Where the piston rod of an air cylinder leaves the pressure space, it needs a guide that also seals, against 8 bar of oil-free air. The chromed rod measures 11.93 mm, slides 60.9 mm at about 60 mm/s and is sometimes turned by hand; the cylinder's end wall is 6 mm thick with an 18 mm hole, nothing may stand out beyond its far side, and on the pressure side the piston has a recess 23 mm across and 6 mm deep whose floor stops 7.1 mm from the wall. We need 15,000 a year, greased once at assembly.

The wall alone is only 6 mm thick, too short to guide the rod and hold two seals. I use the piston's recess: a 22 mm flange, 6 mm thick, stands inside the cylinder, and the whole gland is 12 mm long. Cylinder pressure pushes the flange onto the wall, so the press fit needn't hold it alone.

Phosphor bronze runs well on chrome with grease. Turning from bar lets bore and seat be cut in one set-up, so they are concentric.

The outside is 18.05 mm for a light press. The 12 mm bore closes by about 0.03 mm when pressed in, which leaves about 0.04 mm for the rod.

The rod seal's groove, 15.3 mm across, sits in the flange. The outer groove has its floor at 15.7 mm and sits in the shank. At the same height they would leave a wall of 0.2 mm.

The model, in OpenSCAD:

```openscad
/*
Gland. Guides and seals the rod; the air holds its flange on the cylinder's end wall.

Origin in the flange's free face, inside the cylinder; z points out through the wall, whose inner face is at z = 6.
*/

$fn = 96;

LEAD_IN = 0.3;
BOTTOM = -190;
BLOCK_X = -96.5;
CAP_T = 12.5;
MOUTH_X = BOTTOM + CAP_T;
BORE_DEPTH = 75;
ROOF_X = MOUTH_X + BORE_DEPTH;
SMALL_GROOVE_W = 2;
GLAND_D = 18;
GLAND_PRESS = 0.05;
GLAND_FLANGE_D = 22;
GLAND_FLANGE_T = 6;
GLAND_L = GLAND_FLANGE_T + BLOCK_X - ROOF_X;
GLAND_GROOVE_D = 15.7;
GLAND_GROOVE_Z = 9;
ROD_GROOVE_D = 15.3;
ROD_GROOVE_W = 2.5;
ROD_GROOVE_Z = 3;
ROD_D = 12;
eps = 0.01;

// Section of an outside groove with its floor at d.
module groove(d, z, width) {
    translate([d / 2, z - width / 2])
        square([d / 2, width]);
}

// Section of the gland without its grooves, with a lead-in at each end.
module body() {
    bore_r = ROD_D / 2;
    flange_r = GLAND_FLANGE_D / 2;
    press_r = (GLAND_D + GLAND_PRESS) / 2;

    polygon([
        [bore_r + LEAD_IN, 0],
        [flange_r - LEAD_IN, 0],
        [flange_r, LEAD_IN],
        [flange_r, GLAND_FLANGE_T],
        [press_r, GLAND_FLANGE_T],
        [press_r, GLAND_L - LEAD_IN],
        [press_r - LEAD_IN, GLAND_L],
        [bore_r + LEAD_IN, GLAND_L],
        [bore_r, GLAND_L - LEAD_IN],
        [bore_r, LEAD_IN]
    ]);
}

rotate_extrude()
    difference() {
        body();
        // Rod seal groove, open to the bore.
        translate([ROD_D / 2 - eps, ROD_GROOVE_Z - ROD_GROOVE_W / 2])
            square([(ROD_GROOVE_D - ROD_D) / 2 + eps, ROD_GROOVE_W]);
        groove(GLAND_GROOVE_D, GLAND_GROOVE_Z, SMALL_GROOVE_W);
    }
```
